Base plate of a turning fixture with four work bars, on a slide that runs front to back. x is from the middle; y from the machine's front at mid-travel.
- Below, two rails 12 mm wide at x ±84, y 259 to 503: M4 threads at y 289, 323, 357, 425, 459, 493, and a 4 mm dowel at 391.
- Above, bearing stands 16 mm thick, inner faces at y 71 and 574, for bars at x ±43.5 and ±130.5. They must be square to the travel. At the rear the two middle bars share one stand. M5 threads and 4 mm dowel holes are in their feet: a dowel under each bar, and threads 20 to each side of it; the shared foot has its one dowel at x -43.5, and threads at x 0 and ±63.5.
- A sheet hood over each end, 377 wide inside; inner end faces at y 18.5 and 650.5; M3 screws into the plate's edges.
- A cable bracket, screwed on from below at x 118, rises at x 156 to 160, y 455 to 505.
- On top, behind the rear stands: a belt guard, with M4 screws at x ±87, y 600, and three angles for the rollers of the belts that link the bars, with M4 screws at x ±80 and ±94, y 627.35, and at x ±7, y 638.85.

All that moves, with this plate and the work, weighs about 17 kg; keep the plate light. 100 a year.

Stands at both ends must line up, so one plate carries them all. It is 6061-T6, 10 mm thick: enough for M3 threads in its edges and for sunk M5 heads underneath.

Two grooves, 16.1 mm wide and 1 mm deep, cross the plate and square the stands to the travel. A blind 4 mm dowel hole for each stand sets its place sideways.

The ends are 376.2 mm wide, which leaves 0.4 mm a side inside the coated hoods. Between them the plate narrows to 260 mm. That gives the cable bracket room to rise beside it, and saves 2 × 58 × 460 × 10 mm³, or 1.4 kg.

The screws to the rails are countersunk, so the top stays clear.

The outline is cut by laser from tooling plate, and both sides are milled. Tapped holes are made in a jig, and the plate is anodised.

The model, in FreeCAD:

```python
"""Table. z is up from the bench that the machine stands on; the plate's underside is at 143."""

import FreeCAD as App
import Part
from FreeCAD import Vector

COVER = 1.5
SHELL_PLAY = 0.4  # a side, round all that goes into a welded and coated shell
PIN = 4
PIN_GRIP = 6
FLANGE_T = 1.2
TRACK_PLAY = 1.3
RISER_X = 84
TABLE_DOWEL_Y, TABLE_PITCH = 391, 34
TABLE_SCREW_YS = [TABLE_DOWEL_Y + k * TABLE_PITCH for k in range(-3, 4) if k]
TABLE_Z, TABLE_T, TABLE_WAIST, TABLE_END = 143, 10, 260, 86
TABLE_TOP = TABLE_Z + TABLE_T
HOOD_W = 380
HOOD_YS = (17, 652)
HOOD_SCREW_XS, HOOD_SIDE_SCREW = (-140, -59, 59, 140), 31
HOOD_SCREW_Z = TABLE_Z + TABLE_T / 2
TABLE_W = HOOD_W - 2 * (COVER + SHELL_PLAY)
PITCH = 87
STATIONS = [(k - 1.5) * PITCH for k in range(4)]
STAND_T = 16
STAND_SCREW_X = 20
STAND_GROOVE = 1
STAND_Z = TABLE_TOP - STAND_GROOVE
DRIVE_Y, TAIL_Y = 574, 71  # the stands' inner faces
A_BELT_W = 9
TWIN_AT = 38.5
ROLLER_HUB = 13
ANGLE_SCREW = (7, 15)
GUARD_SCREW = 10
Y_BRACKET_SCREWS = (118, (465, 495))
THREAD = {3: 0.5, 4: 0.7, 5: 0.8, 6: 1, 8: 1.25}
CLEAR = {3: 3.4, 4: 4.5, 5: 5.5, 6: 6.6, 8: 9}
COUNTERBORE = {3: 6, 4: 8, 5: 10, 6: 11}
COUNTERSINK = {3: 6.8, 4: 9}
LEAD_IN = 0.5
UP = Vector(0, 0, 1)
DOWN = Vector(0, 0, -1)
BACK = Vector(0, 1, 0)
FRONT = Vector(0, -1, 0)


def both(v):
    return (-v, v)


def grid(*axes):
    """Every point that the given x, y and z values make."""
    points = [()]
    for a in axes:
        values = (a,) if isinstance(a, (int, float)) else a
        points = [(*p, v) for p in points for v in values]
    return points


def around(centre, dxs, dys):
    return [(centre[0] + dx, centre[1] + dy) for dx, dy in grid(dxs, dys)]


def block(xs, ys, zs):
    return Part.makeBox(xs[1] - xs[0], ys[1] - ys[0], zs[1] - zs[0], Vector(xs[0], ys[0], zs[0]))


def shaped(z, corners, depth):
    """An outline through (x, y, corner radius), extruded up from z."""
    points = [Vector(x, y, z) for x, y, _ in corners]
    solid = Part.Face(Part.makePolygon(points + points[:1])).extrude(Vector(0, 0, depth))
    for radius in sorted({c[2] for c in corners}):
        middles = [Vector(x, y, z + depth / 2) for x, y, r in corners if r == radius]
        edges = [e for e in solid.Edges if any(e.CenterOfMass.distanceToPoint(m) < 0.001 for m in middles)]
        solid = solid.makeFillet(radius, edges)
    return solid


def mirrored(half):
    """The corners of a right half, and then those of the left."""
    return [*half, *[(-c[0], *c[1:]) for c in reversed(half)]]


def hole(part, kind, size, points, way, depth, blind=False, sink=0):
    """Holes from the points along way. reamed takes a diameter; clear, countersunk and tapped a thread size."""
    d = CLEAR[size] if kind in ("clear", "countersunk") else size
    starts = [Vector(*p) for p in points]
    part = part.cut([Part.makeCylinder(d / 2, depth, p, way) for p in starts])
    if sink:
        part = part.cut([Part.makeCylinder(COUNTERBORE[size] / 2, sink, p, way) for p in starts])
    if kind in ("countersunk", "reamed"):
        mouth = COUNTERSINK[size] if kind == "countersunk" else d + 2 * LEAD_IN
        part = part.cut([Part.makeCone(mouth / 2, d / 2, (mouth - d) / 2, p, way) for p in starts])
    if blind and kind == "tapped":
        part = part.cut([Part.makeCylinder((size - THREAD[size]) / 2, depth + 3 * THREAD[size], p, way) for p in starts])
    return part


CENTRE_SCREW_XS = (-PITCH / 2 - STAND_SCREW_X, 0, PITCH / 2 + STAND_SCREW_X)
STAND_SCREWS = [(x + dx, TAIL_Y - STAND_T / 2) for x in STATIONS for dx in both(STAND_SCREW_X)] + grid(
    [x + dx for x in STATIONS[::3] for dx in both(STAND_SCREW_X)] + list(CENTRE_SCREW_XS), DRIVE_Y + STAND_T / 2)
STAND_DOWELS = grid(STATIONS, TAIL_Y - STAND_T / 2) + grid((*STATIONS[:2], STATIONS[3]), DRIVE_Y + STAND_T / 2)
TRACK_PITCH = A_BELT_W + TRACK_PLAY + FLANGE_T
LINKS = [(x, DRIVE_Y + TWIN_AT + FLANGE_T / 2 + (0.5 + k % 2) * TRACK_PITCH) for k, x in enumerate(STATIONS[:3])]  # each link belt's left spindle and track
ANGLES = [(x + PITCH / 2, y - ROLLER_HUB / 2) for x, y in LINKS]
ANGLE_SCREWS = [p for angle in ANGLES for p in around(angle, both(ANGLE_SCREW[0]), ANGLE_SCREW[1])]
GUARD_Y = DRIVE_Y + STAND_T
GUARD_SCREWS = grid(both(PITCH), GUARD_Y + GUARD_SCREW)
HOOD_SIDE_YS = (HOOD_YS[0] + HOOD_SIDE_SCREW, HOOD_YS[1] - HOOD_SIDE_SCREW)

front, rear, half, waist = HOOD_YS[0] + COVER, HOOD_YS[1] - COVER, TABLE_W / 2, TABLE_WAIST / 2
outline = [(half, front, 2), (half, front + TABLE_END, 4), (waist, front + TABLE_END, 12), (waist, rear - TABLE_END, 12), (half, rear - TABLE_END, 4), (half, rear, 2)]
table = shaped(TABLE_Z, mirrored(outline), TABLE_T)
for y in (TAIL_Y - STAND_T, DRIVE_Y):  # grooves that square the stands
    table = table.cut(block(both(half), (y - 0.05, y + STAND_T + 0.05), (STAND_Z, TABLE_TOP)))
table = hole(table, "countersunk", 4, grid(both(RISER_X), TABLE_SCREW_YS, TABLE_TOP), DOWN, TABLE_T)
table = hole(table, "clear", 5, [(*p, TABLE_Z) for p in STAND_SCREWS], UP, TABLE_T - STAND_GROOVE, sink=5.5)
table = hole(table, "reamed", PIN, grid(both(RISER_X), TABLE_DOWEL_Y, TABLE_Z), UP, TABLE_T)
table = hole(table, "reamed", PIN, [(*p, STAND_Z) for p in STAND_DOWELS], DOWN, PIN_GRIP + 1, blind=True)
table = hole(table, "tapped", 4, [(*p, TABLE_TOP) for p in grid(*Y_BRACKET_SCREWS) + GUARD_SCREWS + ANGLE_SCREWS], DOWN, TABLE_T)
for y, way in ((front, BACK), (rear, FRONT)):
    table = hole(table, "tapped", 3, grid(HOOD_SCREW_XS, y, HOOD_SCREW_Z), way, 8, blind=True)
for side in (-1, 1):
    table = hole(table, "tapped", 3, grid(side * half, HOOD_SIDE_YS, HOOD_SCREW_Z), Vector(-side, 0, 0), 8, blind=True)

result = table.removeSplitter()
Part.show(result)
```
